Closes the open end of a strain wave gear in a robot's wrist and carries the outer bearing of its 10 mm input shaft, which turns at 4,800 rpm. Datum is the end face of the gear's fixed toothed ring, positive outward. That ring is Ø85 outside and 7 wide, with twelve M3 clearance holes on Ø75, the first at 15°; a housing already grips the 3 mm of its rim farthest from the datum, and the housing's M3 button heads reach in to Ø86.3 and up to −2.35. Rotating gear parts end level with the datum, within Ø63.5, and leave a hollow of Ø40, 2 deep, round the shaft. The bearing, 10 × 19 × 5, sealed and with C3 play, begins at −1.5. A pulley's face turns at +5.5, and the pocket round the gear is Ø88. Belt pull puts about 190 N on the bearing. The gear is greased and needs its shaft concentric with the teeth. 400 a year.

Concentricity comes first, so the cap centres directly on the toothed ring: a rim of Ø87.5 outside reaches 2 over the ring's Ø85, clear of the housing's rim, of its screws and of the pocket. That fit and the bearing's seat are turned in one holding. C45 suits a rim only 1.25 thick, and expands like the steel ring it grips.

Only 5.5 is free under the pulley. The cap's middle rises to 5, which leaves 0.5. Outside Ø68 it drops to 2.5, so the twelve M3 heads have a seat.

The bearing sits in a bore 0.01 undersize, against a lip of Ø16.5 that takes its outward thrust. A boss of Ø25 reaches 1.5 inward to support its full width. Between that boss and Ø66.5 the inner face is relieved by 1, so the rotating parts don't rub.

CAD program (FreeCAD, mm):

```python
"""J5 cap. Z points outward along the shaft, and the brief's datum lies at Z = 55.5."""

import math
import FreeCAD as App
import Part
from FreeCAD import Vector

CLEARANCE = {3: 3.4, 4: 4.5, 5: 5.5, 6: 6.6, 10: 11}
LEAD_IN = 0.5
SMALL_PRESS = 0.01  # on the bearing, which is set in retaining compound too; its C3 play takes it up


def circle(diameter, count, start=0.0):
    """Evenly spaced places on a bolt circle."""
    turns = [math.radians(start + 360 * k / count) for k in range(count)]
    return tuple((diameter / 2 * math.cos(t), diameter / 2 * math.sin(t)) for t in turns)


def turned(outline):
    """The solid that an outline of (radius, height) sweeps about Z."""
    points = [Vector(r, 0, z) for r, z in outline]
    face = Part.Face(Part.makePolygon(points + points[:1]))
    return face.revolve(Vector(0, 0, 0), Vector(0, 0, 1), 360)


SET_LENGTH, SPLINE_D, SPLINE_PCD, TEETH_D = 17, 85, 75, 63.5
CAP_BEARING = (10, 19, 5)
FOREARM_SEAM = 58
CUP_FACE = 38.5
SPLINE_TO = CUP_FACE + SET_LENGTH
RIM_D = 87.5
CAP_RIM = 2
CAP_BEARING_AT = 54
CAP_DOME = 68
CAP_TOP = 60.5

CAP_BEARING_TO = CAP_BEARING_AT + CAP_BEARING[2]
J5_CAP_RELIEF = CAP_BEARING[1] / 2 + 3, TEETH_D / 2 + 1.5, 1  # clear of flexspline and wave generator

relief_inner, relief_outer, relief_depth = J5_CAP_RELIEF
dome = CAP_DOME / 2
bore = (CAP_BEARING[1] - 2.5) / 2
seat = (CAP_BEARING[1] - SMALL_PRESS) / 2

cap = turned([
    (relief_inner, CAP_BEARING_AT),
    (relief_inner, SPLINE_TO + relief_depth),
    (relief_outer, SPLINE_TO + relief_depth),
    (relief_outer, SPLINE_TO),
    (SPLINE_D / 2, SPLINE_TO),
    (SPLINE_D / 2, SPLINE_TO - CAP_RIM),
    (RIM_D / 2, SPLINE_TO - CAP_RIM),
    (RIM_D / 2, FOREARM_SEAM),
    (dome, FOREARM_SEAM),
    (dome, CAP_TOP - LEAD_IN),
    (dome - LEAD_IN, CAP_TOP),
    (bore + LEAD_IN, CAP_TOP),
    (bore, CAP_TOP - LEAD_IN),
    (bore, CAP_BEARING_TO),
    (seat, CAP_BEARING_TO),
    (seat, CAP_BEARING_AT + LEAD_IN),
    (seat + LEAD_IN, CAP_BEARING_AT),
])

j5_case_holes = [
    Part.makeCylinder(CLEARANCE[3] / 2, FOREARM_SEAM - SPLINE_TO, Vector(x, y, SPLINE_TO))
    for x, y in circle(SPLINE_PCD, 12, 15)
]
cap = cap.cut(j5_case_holes)

result = cap
Part.show(result)
```
